Could you design the bracket for the motor that turns our plate gripper? It hangs under a moving carriage, whose flat underside is 76 mm wide and lies 22 mm above the motor's axis.

The motor is a NEMA 17 with brake: 42 mm square, 78 mm long, 620 g. Its front has a 22 mm pilot, 2 mm high, and four M3 threads, 4.5 mm deep, on a 31 mm square. It drives a shaft ahead of it through a beam coupling, 20 mm across. The coupling's rear end must lie 11.5 mm ahead of the motor's front face, and it turns, so don't touch it.

The motor gives 0.4 N·m. Below, a charged grid passes 27.5 mm under the axis. The bracket has to come off with the motor still on it. Staff wipe the area with 70% ethanol. We'll order 200 a year.

Only 11.5 mm lie between motor and coupling, so the bracket is a single upright plate, milled from 6061 and anodised. It is 8 mm thick. That leaves 3.5 mm to the turning coupling, and an M3 x 12 screw reaches 4 mm into the motor's 4.5 mm threads.

A 22.1 mm bore centres the motor on its pilot within 0.05 mm. The ears' 4.5 mm holes let the plate sit another 0.25 mm to the side, and 0.3 mm in all is more than a small beam coupling should carry. So clamp the coupling on both shafts first and tighten the ear screws last. The plate then settles in line, and the coupling takes up the little that remains.

The plate is 44 mm wide and reaches 21 mm below the axis, level with the motor, so 6.5 mm remain to the grid. At the top, two ears 8 mm high carry M4 screws, 32 mm either side of the axis. Their 7 mm heads just fit the 8 mm thickness, and a key reaches them from below past the 42 mm motor. So plate and motor come off together.

The load is small. The motor's 6.1 N, about 47 mm behind the plate's front edge, pulls each screw with 6.1 x 47 / 4 / 2 = 36 N.

CAD program (CadQuery, mm):

```python
"""Flip motor plate.

The origin lies on the motor's axis, 147 mm ahead of the motor's front face; y points back toward the motor.
"""

import cadquery as cq

CLEAR = {3: 3.4, 4: 4.5, 5: 5.5, 8: 9}

MOTOR_W = 42
MOTOR_SCREW_PITCH = 31
PILOT_SEAT = 22.1
FLIP_TOP = 22
FLIP_PLATE_Y = (139, 147)
EAR_X = 32


def hanger(ys, drop):
    """A plate that hangs under the cross carriage by two ears."""
    thickness = ys[1] - ys[0]
    plate = cq.Workplane("XY").box(
        44, thickness, drop + FLIP_TOP, centered=(True, False, False)
    ).translate((0, ys[0], -drop))
    ears = cq.Workplane("XY").box(
        2 * (EAR_X + 6), thickness, 8, centered=(True, False, False)
    ).translate((0, ys[0], FLIP_TOP - 8))
    return (
        plate.union(ears)
        .edges("|Y")
        .filter(lambda e: abs(e.Center().x) < EAR_X)
        .fillet(5.5)
        .faces(">Z")
        .workplane(origin=(0, sum(ys) / 2, FLIP_TOP))
        .pushPoints([(-EAR_X, 0), (EAR_X, 0)])
        .hole(CLEAR[4])
    )


def make_flip_motor_plate():
    return (
        hanger(FLIP_PLATE_Y, MOTOR_W / 2)
        .faces(">Y")
        .workplane(origin=(0, FLIP_PLATE_Y[1], 0))
        .tag("motor")
        .hole(PILOT_SEAT)
        .workplaneFromTagged("motor")
        .rarray(MOTOR_SCREW_PITCH, MOTOR_SCREW_PITCH, 2, 2)
        .hole(CLEAR[3])
    )


result = make_flip_motor_plate()
```
